In a pool cleaner's valve a soft rubber tube is pushed over the end of a rigid pipe, and something must keep it there through several suction pulses a second, with tugs of up to 43 N, and when the tube is drawn out by the pipe for service. From the pipe's end, its barb is 31.4 mm across between 2 and 4.5 mm, and 30 mm behind that; the rubber over it is 2.3 mm thick and has a seat 34.6 mm across from 5.5 to 11.5 mm, with a low soft lip on the far side. Past the lip, from 14.5 to 17.5 mm, the pipe has a collar 33.2 mm across. The whole runs in chlorinated water inside a 48 mm bore, must go together by hand, and 50,000 are needed a year.

A closed ring does this with no screw or spring to corrode. It is injection moulded in PP, 6 mm long to fill the rubber's seat, and is slid along the pipe from its other end, past the collar with (33.6 - 33.2) / 2 = 0.2 mm a side to spare, and pushed on over the soft lip.

Its bore is 33.7 mm, so it squeezes the rubber by 0.45 mm a side, a fifth of its thickness. To slip off, the rubber would have to pass between barb and band, where only (33.7 - 31.4) / 2 = 1.15 mm is left for 2.3 mm.

The rubber's modulus is about 1.5 MPa, but between pipe and band it can bulge only at its ends. With a shape factor of 6 / (2 x 2.3) = 1.3 it is as stiff as 4/3 x 1.5 x (1 + 1.3^2) = 5.4 MPa where it doesn't slide, and the squeeze presses with up to 1.1 MPa. The 2 mm wall then carries up to 1.1 x 17 / 2 = 9 MPa. PP yields only at about 30 MPa, but under such a lasting load it creeps, and the squeeze eases. Even with all of the squeeze gone, (34.6 - 31.4) / 2 = 1.6 mm is left between barb and band for 2.3 mm of rubber, so the tube stays on. Over the bore's pi x 33.7 x 6 = 635 mm2, 1.1 MPa adds up to 700 N. Dry, with a friction of about 0.5, the band could take 350 N to push on, too much by hand, so lip and seat are first wetted with soapy water: at about 0.1 it takes 70 N. The bore tapers by 0.2 mm on its diameter to leave its pin, and the edges are chamfered by 0.3 mm to spare the rubber.

The part in FreeCAD (millimetres):

```python
"""Retaining band, drawn in its place on the pipe: z runs along the pipe from its end, which lies at z = 186."""

import FreeCAD as App
import Part
from FreeCAD import Vector

DIAPHRAGM_WALL = 2.3
DIAPHRAGM_SQUEEZE = 0.45
BAND_Z, BAND_LENGTH, BAND_WALL = 191.5, 6, 2
PIPE_R = 15
BAND_BORE_R = PIPE_R + DIAPHRAGM_WALL - DIAPHRAGM_SQUEEZE

base = Vector(0, 0, BAND_Z)
band = Part.makeCylinder(BAND_BORE_R + BAND_WALL, BAND_LENGTH, base)
band = band.cut(Part.makeCone(BAND_BORE_R + 0.05, BAND_BORE_R - 0.05, BAND_LENGTH, base))
band = band.makeChamfer(0.3, [e for e in band.Edges if isinstance(e.Curve, Part.Circle)])

result = band
Part.show(result)
```
